- Stiffens the tall sheet panels of a machine enclosure from inside.
- The panel is a tray of 2.66 sheet, 2,930 high. Inside, it is 50.8 deep to the edge of its flanges. The folds have an inside radius of 8.
- Nothing may stand proud of the flanges.
- Load: someone leaning on the wall with 500 N at mid-height, and about 1 kN from the roof.
- On one wall, lamps of 3 kg hang between studs. Their M6 screws meet a stud's middle at 2,396 and 2,896 above the panel's lower edge.
- Coolant spray inside.
- 160 a year, preferably all alike.

Box section 50.8 square fills the tray's depth exactly and ends flush with the flanges. Sawing is the only forming step. At 2,906 long, each end stays 12 off the panel's edge and so clears the folds.

With a 3.175 wall and rounded corners the tube has 219,000 mm⁴. A 500 N push at mid-height bends it by 500 × 2,906³ / (48 × 210,000 × 219,000) = 5.6 mm, at 42 MPa. The roof's 1 kN is far below its buckling load of 54 kN.

Two M6 threads for the lamps are tapped through the inner wall, 2,384 and 2,884 from the lower end. Every stud gets them, so there is one part to saw, store and weld, whichever wall it goes to.

The model, in CadQuery:

```python
"""Wall stud.

It stands on z = 0, which is 12 above the panel's lower edge. SEAMS and LAMP_Z are heights above the floor.
"""

import cadquery as cq

HEIGHT = 4850
TUBE = 50.8
TUBE_WALL = 3.175
SEAMS = (0, 1000, 3930, HEIGHT)
RIB_IN = 12
LAMP_Z = (3340, 3840)

STUD_L = SEAMS[2] - SEAMS[1] - 2 * RIB_IN
LAMP_SCREW_D = 6
LAMP_SCREW_Z = [z + 56 - SEAMS[1] - RIB_IN for z in LAMP_Z]


def box_tube(width, height, length, wall):
    outer = (
        cq.Workplane("XY")
        .box(width, height, length, centered=(True, True, False))
        .edges("|Z")
        .fillet(1.5 * wall)
    )
    inner = (
        cq.Workplane("XY")
        .box(width - 2 * wall, height - 2 * wall, length, centered=(True, True, False))
        .edges("|Z")
        .fillet(0.5 * wall)
    )
    return outer.cut(inner)


# Tapped holes for the lamp screws, through one wall of the tube
lamp_holes = (
    cq.Workplane("XZ", origin=(0, -TUBE / 2, 0))
    .pushPoints([(0, z) for z in LAMP_SCREW_Z])
    .circle(LAMP_SCREW_D / 2)
    .extrude(-TUBE / 2)
)

stud = box_tube(TUBE, TUBE, STUD_L, TUBE_WALL).cut(lamp_holes)

result = stud
```
